A low base, 330 x 250 mm outside, carries a wooden chest that grows and shrinks 2.7 mm a year in depth, and this is its 250 mm side member, used on both sides: 600 a year. It meets 20 mm wide, 16 mm high front and rear members at 45 degree corners, each with a 6 x 24 mm dowel square across the joint, 14 mm in from both outer faces and at mid-height. Clips under the chest hold it up: at 78 mm either side of its middle, a nose 20 mm wide and 4.5 mm thick reaches 4.5 mm into its inner side, with its upper face 5.5 mm below the chest's underside, and must be free to slide 3 mm each way.

Along its grain this rail keeps its length while the chest above moves, so it must guide the clips and not grip them. It is ash, 20 x 16 mm like its neighbours, ripped and mitred.

Two grooves, 5 mm high, take the noses. Each has a flat floor 26 mm long, the nose plus 3 mm each way, and runs out at a 16 mm radius because a slot cutter makes it. The 5.5 mm of wood above the groove rests on the nose. The grooves lie evenly about the middle, so one part serves left and right.

The dowel holes are drilled in a jig, 13 mm deep for 12 mm of dowel, which leaves room for glue. They end about 2.6 mm under the show face. The outer top edge is rounded 1.5 mm.

The part in CadQuery (millimetres):

```python
"""Plinth left."""

import cadquery as cq

DEPTH = 246
HEIGHT = 250
EDGE_R, EASE_R = 2, 1.5  # upright outer corners; outer top edge
GLUE = 0.1
PLINTH_H, PLINTH_OUT = 16, 2
PLINTH_W, DOWEL_D, DOWEL_L, DOWEL_IN = 20, 6, 24, 14  # rail and its mitre dowel
BUTTON_W = 20
BUTTON_Y = 78
BUTTON_NOSE, BUTTON_STEP, BUTTON_ROOM, BUTTON_SLIDE = 5, 5.5, 0.5, 3
GROOVE_W, GROOVE_R = 5, 16  # the buttons' grooves run out with the cutter
HOLE_EXTRA = 1
PLINTH_Y = DEPTH + 2 * PLINTH_OUT


def mitre(piece, length, across):
    """Keeps that member of a frame whose outer edge lies on the x axis."""
    wedge = (
        cq.Workplane("XY")
        .polyline([
            (-length / 2, 0),
            (length / 2, 0),
            (length / 2 - across, across),
            (across - length / 2, across),
        ])
        .close()
        .extrude(HEIGHT)
    )
    return piece.intersect(wedge)


def dowel_place(length, end):
    return cq.Plane(
        origin=(end * (length / 2 - DOWEL_IN), DOWEL_IN, PLINTH_H / 2),
        normal=(end, 1, 0),
    )


GROOVE_L, GROOVE_FLOOR = BUTTON_W + 2 * BUTTON_SLIDE, PLINTH_W - BUTTON_NOSE - BUTTON_ROOM
length = PLINTH_Y

rail = (
    cq.Workplane("XY")
    .box(length, 2 * PLINTH_W, PLINTH_H, centered=(True, False, False))
    .edges("|Z")
    .fillet(EDGE_R)
    .faces(">Z")
    .edges()
    .fillet(EASE_R)
)
rail = mitre(rail, length, PLINTH_W)

for end in (-1, 1):
    dowel_hole = (
        cq.Workplane(dowel_place(length, end))
        .circle((DOWEL_D + GLUE) / 2)
        .extrude(-(DOWEL_L / 2 + HOLE_EXTRA))
    )
    rail = rail.cut(dowel_hole)

grooves = (
    cq.Workplane("XY", origin=(0, 0, PLINTH_H - BUTTON_STEP))
    .pushPoints([(s * BUTTON_Y, GROOVE_FLOOR + GROOVE_R) for s in (-1, 1)])
    .slot2D(GROOVE_L + 2 * GROOVE_R, 2 * GROOVE_R)
    .extrude(-GROOVE_W)
)

result = rail.cut(grooves)
```
